A robot's side brush is driven through a two-stage gearbox, and this is the half that carries the motor. With the motor's axis and mounting face as datum, the gear pin of 2 mm stands at (0, -15.5) mm and the 4 mm output shaft at (-17, -15.5), in a bush of 8 x 3. The first wheel is 26.6 mm across its tips and fills 3 to 7.5 mm from the face; the output wheel, 29.6 across, fills 7.9 to 12.9. The motor, 24.4 mm across with a 6.4 boss, has M2.5 threads 3 mm deep at x = ±8.5. A separate cover closes the other side and holds the gearbox in the robot. The brush takes 0.12 N m at most. Hair and fine dust surround it. 150,000 are needed yearly.

The axes form an L, so the case is a rounded triangle drawn tightly round the wheels, with about 0.7 mm beyond their tips. ABS is stiff enough: 0.12 N m at the output wheel's 14.5 mm radius is only 8 N between the axes.

It is a cup with a 2.5 mm floor and walls of about 1.8, open at 13.5 mm, just past the gears. Motor, pin and one of the shaft's bushes all sit in this floor, which sets the gears' centres at this end. The pin is pressed into a 1.97 mm hole, with a pad that keeps the first wheel off the floor. The bush sits against a lip on the motor's side and can't work outward.

The motor's screws sink into the floor, which leaves 1.3 mm under their heads. A 4 mm screw then enters the motor by 2.7, short of the thread's end. Two bosses outside the wall take 2.2 mm screws for the cover, each with a rib back to the case.

CAD program (CadQuery, mm):

```python
"""Brush gear case."""

import math
import cadquery as cq

DRAFT = 0.6  # of most moulded walls
CORNER = 1
SIDES = (1, -1)  # of the motor's axis, for its two screws
SMALL_PILOT = 1.7
SMALL_BOSS = 5.2
TIGHT = 0.06  # press fit of the bush in the plastic
CASE_FLOOR = 2.5
CASE_RIM = 13.5
CASE_WALL = 1.8
LAYER_A = (3, 7.5)
PIN_D = 2
SHAFT_D = 4
BUSH_D = 8
BUSH_L = 3
BUSH_PROUD = 1.5
BRUSH_1, BRUSH_2 = (0.5, 10, 52), (0.5, 10, 58)
MOTOR_SEAT = 1.3
MOTOR_370 = dict(boss=6.4, screws=8.5, thread=2.5)


def centres(stage):
    return stage[0] * (stage[1] + stage[2]) / 2


def polar(r, angle, about=(0, 0)):
    return about[0] + r * math.cos(math.radians(angle)), about[1] + r * math.sin(math.radians(angle))


BRUSH_AXES = [(0, 0), (0, -centres(BRUSH_1)), (-centres(BRUSH_2), -centres(BRUSH_1))]
BRUSH_LUGS = [(9.5, -31), (-17.5, 7.5)]


def level(z):
    return cq.Workplane("XY", origin=(0, 0, z))


def hull(*circles, z=0):
    """The belt line round circles (centre, radius) that are listed anticlockwise."""
    circles = list(circles)
    ways = [
        math.degrees(math.atan2(b[1] - a[1], b[0] - a[0]) - math.acos((r - s) / math.dist(a, b)))
        for (a, r), (b, s) in zip(circles, circles[1:] + circles[:1])
    ]
    belt = level(z)
    for k, ((at, r), come, go) in enumerate(zip(circles, ways[-1:] + ways, ways)):
        start = polar(r, come, at)
        belt = belt.lineTo(*start) if k else belt.moveTo(*start)
        belt = belt.threePointArc(polar(r, come + (go - come) % 360 / 2, at), polar(r, go, at))
    return belt.close()


def holes(places, d, z0, z1):
    return level(z0).pushPoints(places).circle(d / 2).extrude(z1 - z0)


def brush_plan(inset=0, z=0):
    return hull(
        (BRUSH_AXES[0], 13.6 - inset),
        (BRUSH_AXES[2], 17.3 - inset),
        (BRUSH_AXES[1], 15.9 - inset),
        z=z,
    )


# floor, wall and the bosses of its cover
case = brush_plan().extrude(CASE_RIM, taper=DRAFT)
for at, toward in zip(BRUSH_LUGS, (BRUSH_AXES[1], (-10, -3))):
    case = case.union(hull((at, 2), (toward, 2)).extrude(CASE_RIM, taper=DRAFT))
    case = case.union(level(0).center(*at).circle((SMALL_BOSS + 0.4) / 2).extrude(CASE_RIM, taper=DRAFT))

cavity = (
    brush_plan(CASE_WALL, CASE_RIM)
    .extrude(CASE_FLOOR - CASE_RIM, taper=DRAFT)
    .faces("<Z")
    .edges()
    .fillet(CORNER)
)
case = case.cut(cavity)

# pin seat and bush seat
case = case.union(level(CASE_FLOOR).pushPoints(BRUSH_AXES[1:-1]).circle(5 / 2).extrude(LAYER_A[0] - 0.15 - CASE_FLOOR))
case = case.union(level(-BUSH_PROUD).pushPoints(BRUSH_AXES[-1:]).circle((BUSH_D + 4) / 2).extrude(BUSH_PROUD))
case = case.cut(holes(BRUSH_AXES[1:-1], PIN_D - 0.03, 1, LAYER_A[0]))
case = case.cut(holes(BRUSH_AXES[-1:], BUSH_D - TIGHT, CASE_FLOOR - BUSH_L, CASE_FLOOR))
case = case.cut(holes(BRUSH_AXES[-1:], SHAFT_D + 1, -BUSH_PROUD, CASE_FLOOR))  # the bush lies between this lip and the gear

# motor seat
screws = [(s * MOTOR_370["screws"], 0) for s in SIDES]
case = case.cut(holes(BRUSH_AXES[:1], MOTOR_370["boss"] + 0.1, 0, CASE_FLOOR))
case = case.cut(holes(screws, MOTOR_370["thread"] + 0.3, 0, CASE_FLOOR))
case = case.cut(holes(screws, 5.4, MOTOR_SEAT, CASE_FLOOR + CORNER))

# Cored holes for screws that form their own thread.
for at in BRUSH_LUGS:
    case = case.cut(level(CASE_RIM).center(*at).circle((SMALL_PILOT + 0.05) / 2).extrude(2 - CASE_RIM, taper=DRAFT))

result = case
```
